- Joins the plant's discharge pipe to a compressor's shut-off valve, and forms the seat on which the valve closes.
- Valve body: 22.5 mm bore, open at a flat end face, which is the datum.
- Valve disc: 20 mm diameter, with a 45 degree cone on its front edge from 14 to 20 mm. It comes from inside, and when shut its front face stands 14 mm inside the datum.
- Pipe: 22 mm copper to EN 12735, silver-brazed on site by torch. That heat must not loosen the joint to the body.
- Gas: hot refrigerant at 28 bar.
- One for each machine, 6,000 a year.

Seat and pipe socket share one axis, so one turned piece can be both. I make it from C45 bar, which gives the seat a harder edge than copper or brass would.

The spigot is 22.4 mm across and reaches 16 mm into the body, with a 0.05 mm gap all round for brazing. Brass braze holds it, because it melts well above the silver braze used later on the pipe. At 28 bar the joint carries about 1.1 kN on 1,126 mm², only 1 MPa.

The inner end has a 16 mm bore with a 1 mm, 45 degree chamfer, on which the disc's cone closes. The wall there is 3.2 mm.

A 28 mm collar stops against the body's face and so sets the seat's place. Outside the body, the pipe enters a 22.1 mm bore, 17 mm deep, and rests on a shoulder. The socket stands out 26 mm, which keeps the torch off the body.

The part in CadQuery (millimetres):

```python
"""Discharge socket."""

import cadquery as cq

M8 = (8, 1.25)
M10 = (10, 1.5)
PLAY = 0.05
VALVES = {
    "discharge": dict(pipe=22, port=18, seat=16, back=-12, room=5, gauge=-18.5, socket=16, disc=8, bolts=22, bolt=M8, waist=17, ear=9, flange=8, axis=23, half=26, wide=30, top=40, bore=22.5, sleeve=28, tip=85),
    "suction": dict(pipe=28, port=24, seat=24, back=-13, room=9, gauge=-22, socket=19, disc=11, bolts=32, bolt=M10, waist=23, ear=11, flange=10, axis=26, half=32, wide=40, top=48, bore=31.5, sleeve=37, tip=100),
}
SOCKET_L = 26
BRAZE_GAP = 0.05


def turned(*corners):
    """A solid of revolution about z from corners (radius, z)."""
    return cq.Workplane("XZ").polyline(corners).close().revolve(360, (0, 0), (0, 1))


kind = "discharge"

v = VALVES[kind]
r, spigot, pipe, seat = v["sleeve"] / 2, v["bore"] / 2 - BRAZE_GAP, v["pipe"] / 2 + PLAY, v["seat"] / 2
socket = turned((seat, 1 - v["socket"]), (seat + 1, -v["socket"]), (spigot - 0.5, -v["socket"]), (spigot, 0.5 - v["socket"]), (spigot, 0), (r, 0),
                (r, 14), (r - 0.5, 14.5), (r - 0.5, SOCKET_L), (pipe, SOCKET_L), (pipe, 9), (seat, 9))

result = socket
```
